This part carries the left track's running gear on the tub of a pool robot, in chlorinated water and sun; 30,000 a year. With y rearward and z up from the floor under the drive axle, and heights outward from a plane 162 mm off the robot's middle, it holds 10 mm axles at (0, 76.1) and (359.7, 46.0), each pulled with 72 N at height 22; 24 x 5 mm bearings at (31.0, 102.2) and (-36, 47.5), from height -2; and a 6 mm gear pin at (-14.5, 38.3), loaded with 340 N at height 10.5. It centres on a 21.5 mm motor pilot, which lies on the first bearing's axis, behind a 27.7 mm hole in the tub's wall, and ends at -38.5, screws onto tub bosses, 7.8 mm thick at the root and ending at +6.5, at (12, 128), (40, 40), (105, 105), (280, 28) and (272, 78), carries a side cover's 1.5 mm rib at z 55, height 30, catches the edge of that rib's window at y 168 to 186, height 32.4, reaches with lips into a tail cover's open end, which is 67 mm high inside about z 51 and ends at height -2.7, and stays inside the track's tooth tips, 65.6 and 35.5 mm from the axles.

Bearings, axles and gear pin must keep their distances, so one ASA moulding holds them all. The plate is 2.5 mm thick and ends 0.4 mm inside the tooth tips. Between the wheels two 26 mm high rails stiffen it.

The gear pin is the hard case. Its load acts about 6 mm beyond the outer boss, a moment of 2.1 N m, so the pin sits in nearly 14 mm of plastic. On the inner face, 2.2 mm ribs tie its boss to the axle, the brush bearing and the nearest screw cup.

The axles sit in 18 mm bosses with six ribs each. Flutes in the bearing seats leave twelve narrow ribs that grip the outer ring, which asks less of the moulded bore than a full press fit. A long collar behind the upper bearing reaches back over the motor's pilot, so gear and motor line up. Cups fit over the tub's bosses and take the screws from outside. A window behind the barb that catches the side cover lets the mould form it without a slide.

The part in FreeCAD (millimetres):

```python
"""Left frame, drawn lying down: X is the brief's y (rearward), Y its z (up) and Z its height (outward)."""

import math

import FreeCAD as App
import Part
from FreeCAD import Vector

WALL = 2.5
DRAFT = 1.0
SHUT_OFF = 3.0
BIG_CLEAR = 4.0
BIG_BOSS = 7.5
TRACK_PITCH = 9
TRACK_TEETH = 120
WHEEL_TEETH = 50
IDLER_TEETH = 29
BELT_OUT = 2
BELT_IN = 2
TREAD_HIGH = 2.5
TOOTH_HIGH = 4
WHEEL_R, IDLER_R = (teeth * TRACK_PITCH / math.tau for teeth in (WHEEL_TEETH, IDLER_TEETH))
WHEELBASE = 360
for _ in range(6):  # the idler stands where the whole number of teeth lies taut
    TRACK_FALL = 2 * math.atan((WHEEL_R - IDLER_R) / WHEELBASE)
    WHEELBASE = (TRACK_TEETH * TRACK_PITCH - WHEEL_R * (math.pi + TRACK_FALL) - IDLER_R * (math.pi - TRACK_FALL)) / 2
WHEEL_AT, IDLER_AT = (0, WHEEL_R + BELT_OUT + TREAD_HIGH), (WHEELBASE, IDLER_R + BELT_OUT + TREAD_HIGH)
FRAME_EDGE = 6.4
RAIL_HIGH = 26
BEAD_R = 41.5
BEAD_HIGH = 5
AXLE_D = 10
AXLE_HEAD_D = 12
AXLE_BOSS = 10
WEB = (18, 21)
MODULE = 1.5
HUB_TEETH = 39
SMALL_TEETH = 15
GEAR_FACE = (4.5, 16.5)
GEAR_CENTRES, SMALL_CENTRES, MOTOR_ANGLE = MODULE * (HUB_TEETH + SMALL_TEETH) / 2, 23.35, 40
BEARING_D = 24
BEARING_WIDE = 5
BEARING_AT = -2
COLLAR_D = 27.4
COLLAR_END = -46.5
STUB_D = 6
STUB_LONG = 25
SEAT_RIBS = 12
STUB_HEAD = WEB[0] - 2.6
STUB_FOOT, STUB_BOSS_D, AXLE_BOSS_D, BRUSH_COLLAR_D = STUB_HEAD - STUB_LONG - 1.5, 11, 18, BEARING_D + 1
BRACE_THICK, BRACE_LOW = 2.2, -7.5  # ribs round the gear pin; the low one passes the tub's wall
FRAME_SCREWS, FRAME_SEAT, FRAME_RIBS = ((12, 128), (40, 40), (105, 105), (280, 28), (272, 78)), 6.5, (85, 150, 205, 295)
COVER_RIB_Z = 55
COVER_RIB_FOOT = 30
COVER_CATCH = 32.5
COVER_CATCH_Y = (170, 184)
BRUSH_AT = (-36, 47.5)
TAIL_AT = (323, 51)
TAIL_R = 37


def slope(angle):
    return math.tan(math.radians(angle))


def polar(r, angle, about=(0, 0)):
    return about[0] + r * math.cos(math.radians(angle)), about[1] + r * math.sin(math.radians(angle))


def bearing_to(a, b):
    return math.degrees(math.atan2(b[1] - a[1], b[0] - a[0]))


MOTOR_AT = polar(GEAR_CENTRES, MOTOR_ANGLE, WHEEL_AT)
BRUSH_REACH = math.dist(WHEEL_AT, BRUSH_AT)
STUB_AT = polar(GEAR_CENTRES, bearing_to(WHEEL_AT, BRUSH_AT) + math.degrees(math.acos((GEAR_CENTRES**2 + BRUSH_REACH**2 - SMALL_CENTRES**2) / (2 * GEAR_CENTRES * BRUSH_REACH))), WHEEL_AT)


def flat(*points):
    """A plane face with these corners."""
    return Part.Face(Part.makePolygon([*points, points[0]]))


def oblong(x0, x1, y0, y1, z=0, inset=0):
    """The corners of a rectangle."""
    x0, x1, y0, y1 = x0 + inset, x1 - inset, y0 + inset, y1 - inset
    return [Vector(x0, y0, z), Vector(x1, y0, z), Vector(x1, y1, z), Vector(x0, y1, z)]


def ruled(low, high):
    """A straight loft between two like polygons, given by their corners."""
    sides = [flat(low[k - 1], low[k], high[k], high[k - 1]) for k in range(len(low))]
    return Part.Solid(Part.Shell([flat(*low), flat(*high), *sides]))


def pad(x0, x1, y0, y1, root, tip, draft=DRAFT):
    """A block with these sizes at its root, drafted toward its tip."""
    return ruled(oblong(x0, x1, y0, y1, root), oblong(x0, x1, y0, y1, tip, abs(tip - root) * slope(draft)))


def post(x, y, root, tip, d, draft=0.6):
    """A boss or cored hole of diameter d at its root, drafted toward its tip."""
    long = abs(tip - root)
    radii = [d / 2, d / 2 - long * slope(draft)]
    if tip < root:
        radii.reverse()
    return Part.makeCone(radii[0], radii[1], long, Vector(x, y, min(root, tip)))


def hole(x, y, mouth, end, d):
    return Part.makeCylinder(d / 2, abs(end - mouth), Vector(x, y, min(mouth, end)))


def turned(*points):
    """A solid of revolution about Z through (r, z)."""
    return flat(*(Vector(r, 0, z) for r, z in points)).revolve(Vector(0, 0, 0), Vector(0, 0, 1), 360)


def placed(shape, at, angle=0):
    """The shape turned about Z, then moved to (x, y)."""
    return shape.rotated(Vector(0, 0, 0), Vector(0, 0, 1), angle).translated(Vector(at[0], at[1], 0))


def around(shape, count, at):
    return [placed(shape, at, k * 360 / count) for k in range(count)]


def teardrop(inset):
    """The run of the track, inset from its pitch line."""
    top = 90 - math.degrees(TRACK_FALL)
    rear = [Vector(*polar(IDLER_R - inset, a, IDLER_AT), 0) for a in (-90, 0, top)]
    front = [Vector(*polar(WHEEL_R - inset, a, WHEEL_AT), 0) for a in (top, 180, 270)]
    curves = [Part.LineSegment(front[2], rear[0]), Part.Arc(*rear), Part.LineSegment(rear[2], front[0]), Part.Arc(*front)]
    return Part.Wire([curve.toShape() for curve in curves])


def rail(angle):
    """A rail along the straight run of the track that leaves the wheels at this angle."""
    lean = RAIL_HIGH * slope(0.6)

    def corners(outer, inner, z):
        ends = ((WHEEL_R, WHEEL_AT, outer), (IDLER_R, IDLER_AT, outer), (IDLER_R, IDLER_AT, inner), (WHEEL_R, WHEEL_AT, inner))
        return [Vector(*polar(r - inset, angle, at), z) for r, at, inset in ends]

    return ruled(corners(clear, clear + 2.3, 0), corners(clear + lean, clear + 2.3 - lean, RAIL_HIGH))


def catch_window():
    """The way of the mould up to the barb that catches the side cover. The barb only steadies the cover's middle; its back leans, so that a hand's pull lets it go."""
    (y0, y1), z, top = COVER_CATCH_Y, COVER_RIB_Z, COVER_CATCH + 1
    lean = (top + WALL) * slope(SHUT_OFF)
    outline = [(z - 9, -WALL), (z + 4, -WALL), (z + 4, COVER_CATCH - 0.7), (z + 2, COVER_CATCH - 0.7), (z, COVER_CATCH - 0.7 + 2 * slope(30)), (z - 9, COVER_CATCH - 0.7 + 2 * slope(30))]
    back = flat(*(Vector(y0 - 5, *point) for point in outline)).extrude(Vector(y1 - y0 + 10, 0, 0))
    return ruled(oblong(y0 - 0.3 - lean, y1 + 0.3 + lean, z - 2 - lean, z + 1 + lean, -WALL), oblong(y0 - 0.3, y1 + 0.3, z - 2, z + 1, top)).common(back)


def stub_braces():
    """Ribs on the frame's inner face: a triangle round the gear pin's boss, the axle's head and the brush's collar, two spokes in it, and a tie to the nearest screw"""
    inner, cup = -WALL, FRAME_SCREWS[1]
    stub, axle, brush = (STUB_AT, STUB_BOSS_D), (WHEEL_AT, AXLE_BOSS_D), (BRUSH_AT, BRUSH_COLLAR_D)

    def rib(a, b, tip=STUB_FOOT):
        return placed(pad(0, math.dist(a, b), -BRACE_THICK / 2, BRACE_THICK / 2, inner, tip, draft=0.6), a, bearing_to(a, b))

    def midway(a, b):
        return (a[0] + b[0]) / 2, (a[1] + b[1]) / 2

    sides = [[polar((d - WALL) / 2, bearing_to(a[0], b[0]) - 90, at) for at, d in (a, b)] for a, b in ((stub, axle), (axle, brush), (brush, stub))]
    arch = post(*WHEEL_AT, inner, STUB_FOOT, AXLE_BOSS_D).cut(post(*WHEEL_AT, inner, STUB_FOOT, AXLE_BOSS_D - 2 * WALL, -0.6))
    arch = arch.common(placed(pad(-3, AXLE_BOSS_D, -AXLE_BOSS_D, AXLE_BOSS_D, inner, STUB_FOOT, draft=0.6), WHEEL_AT, bearing_to(WHEEL_AT, midway(STUB_AT, BRUSH_AT))))  # open toward the tub
    return [arch, *(rib(*side) for side in sides), rib(STUB_AT, BRUSH_AT), rib(STUB_AT, midway(*sides[1])), rib(STUB_AT, polar(BIG_BOSS / 2 + 1, bearing_to(cup, STUB_AT), cup), BRACE_LOW)]


inner, seat, clear = -WALL, BEARING_AT + BEARING_WIDE, BELT_IN + TOOTH_HIGH + 0.8
(y0, y1), face, tip = COVER_CATCH_Y, COVER_RIB_Z + 1, COVER_CATCH + 3.2

leg = flat(*(Vector(y0, *point) for point in ((face - 1, 0), (face + 4.8, 0), (face + 2.2, tip), (face + 0.2, tip), (face - 1, COVER_CATCH + 1))))
leg = leg.extrude(Vector(y1 - y0, 0, 0)).common(pad(y0, y1, 0, 100, 0, tip, draft=0.6))

lips = post(TAIL_AT[0] + 9, TAIL_AT[1], inner, inner - 3, 2 * TAIL_R - 7.4).cut(post(TAIL_AT[0] + 9, TAIL_AT[1], inner - 3, inner, 2 * TAIL_R - 11))
lips = lips.common(Part.makeBox(IDLER_AT[0] - 7 - TAIL_AT[0], 200, 20, Vector(TAIL_AT[0], -50, -15)))

bead = turned((BEAD_R, inner), (BEAD_R + 0.4, inner - BEAD_HIGH), (BEAD_R + 2, inner - BEAD_HIGH), (BEAD_R + 2.4, inner))
bead = bead.makeFillet(0.6, [e for e in bead.Edges if e.BoundBox.ZMax < inner - BEAD_HIGH + 0.1])
bead = placed(bead, BRUSH_AT)
bead = bead.common(Part.makeCone(WHEEL_R - FRAME_EDGE - 1.4, WHEEL_R - FRAME_EDGE - 0.4, BEAD_HIGH + 1, Vector(*WHEEL_AT, inner - BEAD_HIGH - 1)))
bead = bead.common(pad(-200, -AXLE_HEAD_D, -50, 200, inner, inner - BEAD_HIGH - 1))

# the plate and its rails, which stop short of the wheels
wheel_room = [post(*WHEEL_AT, -1, RAIL_HIGH + 1, 2 * WHEEL_R + 30, -1), post(*IDLER_AT, -1, RAIL_HIGH + 1, 2 * IDLER_R + 20, -1)]
rails = [rail(angle).cut(wheel_room[0]).cut(wheel_room[1]) for angle in (-90, 90 - math.degrees(TRACK_FALL))]
body = Part.Face(teardrop(FRAME_EDGE)).extrude(Vector(0, 0, -WALL))
body = body.multiFuse(rails).removeSplitter()
body = body.multiFuse([pad(y - 1, y + 1, 12.5, WHEEL_AT[1] + WHEEL_R - clear - 0.4 - y * math.tan(TRACK_FALL), 0, 12, draft=0.6) for y in FRAME_RIBS]).removeSplitter()
body = body.multiFuse([post(*at, 0, AXLE_BOSS, AXLE_BOSS_D) for at in (WHEEL_AT, IDLER_AT)] + [post(*STUB_AT, 0, GEAR_FACE[0] - 0.3, 12), post(*STUB_AT, inner, STUB_FOOT, STUB_BOSS_D)]).removeSplitter()
body = body.multiFuse([rib for at in (WHEEL_AT, IDLER_AT) for rib in around(pad(7, 22, -1, 1, 0, AXLE_BOSS - 1.5), 6, at)]).removeSplitter()

# inner face: the gear pin's braces, the bead round the brush's end, ribs against the pull of the track, and lips in the tail cover's end
body = body.multiFuse(stub_braces()).removeSplitter()
body = body.multiFuse(bead.Solids).removeSplitter()
body = body.multiFuse([pad(264, IDLER_AT[0] - 7.5, z - 1.1, z + 1.1, inner, inner - 4.2) for z in (36, 46, 56, 66)]).removeSplitter()
body = body.multiFuse(lips.Solids).removeSplitter()

# bearing seats; the long collar behind the upper one fits over the motor's pilot
pin_way = bearing_to(BRUSH_AT, STUB_AT)  # the seams of the brush's collar lie within the rib to the gear pin
body = body.multiFuse([post(*MOTOR_AT, inner, COLLAR_END, COLLAR_D), placed(post(0, 0, inner, STUB_FOOT, BRUSH_COLLAR_D), BRUSH_AT, pin_way)]).removeSplitter()
bore = turned((0, 4), (BEARING_D / 2 + 0.4, 4), (BEARING_D / 2 + 0.4, seat), (BEARING_D / 2 - 0.04, seat - 0.4), (BEARING_D / 2 - 0.04, BEARING_AT), (10.4, BEARING_AT),
              (10.82, COLLAR_END + 1.5), (11.8, COLLAR_END), (0, COLLAR_END))
flute = pad(10, BEARING_D / 2 + 0.25, -1.3, 1.3, seat, BEARING_AT, draft=0.55)
for at, way in ((MOTOR_AT, 0), (BRUSH_AT, pin_way)):
    body = body.multiFuse([post(*at, 0, seat, BEARING_D + 5), placed(post(0, 0, inner, BEARING_AT - WALL, BEARING_D + 5), at, way)]).removeSplitter()
    body = body.cut(placed(bore, at)).removeSplitter()
    body = body.cut(around(flute, SEAT_RIBS, at)).removeSplitter()  # leaves ribs that grip the bearing

# cups over the tub's bosses, and the rests and the catch of the side cover
body = body.multiFuse([post(*at, 0, FRAME_SEAT + WALL, BIG_BOSS + 5.7) for at in FRAME_SCREWS]).removeSplitter()
body = body.cut([post(*at, inner, FRAME_SEAT, BIG_BOSS + 1.2) for at in FRAME_SCREWS])
body = body.cut([hole(*at, FRAME_SEAT, FRAME_SEAT + WALL, BIG_CLEAR) for at in FRAME_SCREWS])
body = body.multiFuse([pad(y - 1.2, y + 1.2, COVER_RIB_Z - 12, COVER_RIB_Z + 12, 0, COVER_RIB_FOOT, draft=0.6) for y in FRAME_RIBS]).removeSplitter()
body = body.multiFuse([pad(y - 0.85, y + 0.85, COVER_RIB_Z - 7, COVER_RIB_Z - 0.82, COVER_RIB_FOOT, COVER_RIB_FOOT + 2.5, draft=4) for y in FRAME_RIBS[1:3]]).removeSplitter()  # horns that keep the rib against the catch
body = body.fuse(leg).removeSplitter()
body = body.cut(catch_window())
body = body.cut([hole(*at, inner, AXLE_BOSS, AXLE_D - 0.1) for at in (WHEEL_AT, IDLER_AT)] + [hole(*STUB_AT, 6, STUB_HEAD - STUB_LONG, STUB_D - 0.1)])
body = body.cut([post(*at, inner, inner + 0.5, AXLE_D + 0.5, 31) for at in (WHEEL_AT, IDLER_AT)])

result = body.removeSplitter()
Part.show(result)
```
